Cover the back of a dispensing head that slides along a beam, and close it underneath where it passes over the beam.

Datum: x = 0 at the head's middle, y = 0 at the head plate's rear face, z = 0 at the beam's top; mm.

- Head plate: 8 thick, two 3.4 holes at x ±43, z 16, reached only from its front
- Top plate: rear edge at y 63.8, from z 180 to 186, with M3 threads at x ±35, z 183
- Front cover's sides: inside faces at x ±56.8, ending at y 65
- A stepper motor behind the plate fills x −54 to 6, z 110 to 170, out to y 57.5, and needs some air
- A circuit board sits below it, z 44 to 78
- The carriage that bears the head, and moves with it, reaches up to z 3 at y 0 to 7, x ±56.5

Keep at least 3 above the beam. No loads beyond handling. The cover is visible and painted white; 400 a year.

Three flat faces are wanted: a lip on the head plate, a floor over the beam and a rear wall. One steel sheet of 1.21 mm with two bends gives all three, powder coated white.

The floor's underside runs 5 mm above the beam, and 2 mm above the carriage, which moves with it. The wall's inner face lies on the top plate's edge at y 63.8 and leaves 6 mm behind the motor. At 112.8 mm wide, the cover slips between the front cover's sides with 0.4 mm each side.

The lip is 18 mm high. Its screws can only come from the front of the head plate, so it carries two M3 clinch nuts. At the top the screw holes are notches, open upward. Two bends add up their errors, and the notches take them up.

Eight slots, 30 x 3 mm, are cut in the wall at z 75 to 105. They lie just under the motor, so warm air has to turn down to leave. The motor's temperature should be measured on the first head.

The model, in CadQuery:

```python
"""Rear cover. Here z = 0 is the beam's underside, 104 below the brief's datum; x and y are the brief's."""

import cadquery as cq

HEIGHT = 649
SHEET = 1.21
CLEARANCE = {3: 3.4, 4: 4.5, 5: 5.5, 6: 6.6}
CLINCH_HOLE = {3: 4.2, 4: 5.4}
BEAM_Z = 359
HEAD_W = 116
HEAD_H = HEIGHT - BEAM_Z
HEAD_REAR = 65
NOTCH_Z = 109
TOP_T = 6
REAR_TOP_X = 35
REAR_LOW = [(-43, 120), (43, 120)]
Z_SHAFT_Z = 239

cover = (
    cq.Workplane("YZ")
    .moveTo(0, NOTCH_Z + 18)
    .lineTo(0, NOTCH_Z + 2 * SHEET)
    .tangentArcPoint((2 * SHEET, -2 * SHEET))
    .lineTo(HEAD_REAR - 2 * SHEET, NOTCH_Z)
    .tangentArcPoint((2 * SHEET, 2 * SHEET))
    .lineTo(HEAD_REAR, HEAD_H)
    .lineTo(HEAD_REAR - SHEET, HEAD_H)
    .lineTo(HEAD_REAR - SHEET, NOTCH_Z + 2 * SHEET)
    .tangentArcPoint((-SHEET, -SHEET))
    .lineTo(2 * SHEET, NOTCH_Z + SHEET)
    .tangentArcPoint((-SHEET, SHEET))
    .lineTo(SHEET, NOTCH_Z + 18)
    .close()
    .extrude(HEAD_W / 2 - SHEET - 0.4, both=True)
)

clinch_holes = cq.Workplane("XZ").pushPoints(REAR_LOW).circle(CLINCH_HOLE[3] / 2).extrude(-SHEET)

slot_w = CLEARANCE[3] + 0.2
notches = (  # open notches, which take up the bends' tolerance
    cq.Workplane("XZ", origin=(0, HEAD_REAR, HEAD_H))
    .pushPoints([(-REAR_TOP_X, 0), (REAR_TOP_X, 0)])
    .slot2D(TOP_T + 1 + slot_w, slot_w, 90)
    .extrude(SHEET)
)
vents = (  # the motor's heat leaves here
    cq.Workplane("XZ", origin=(0, HEAD_REAR, Z_SHAFT_Z - 45))
    .rarray(10, 1, 8, 1)
    .slot2D(30, 3, 90)
    .extrude(SHEET)
)

result = cover.cut(clinch_holes).cut(notches).cut(vents)
```
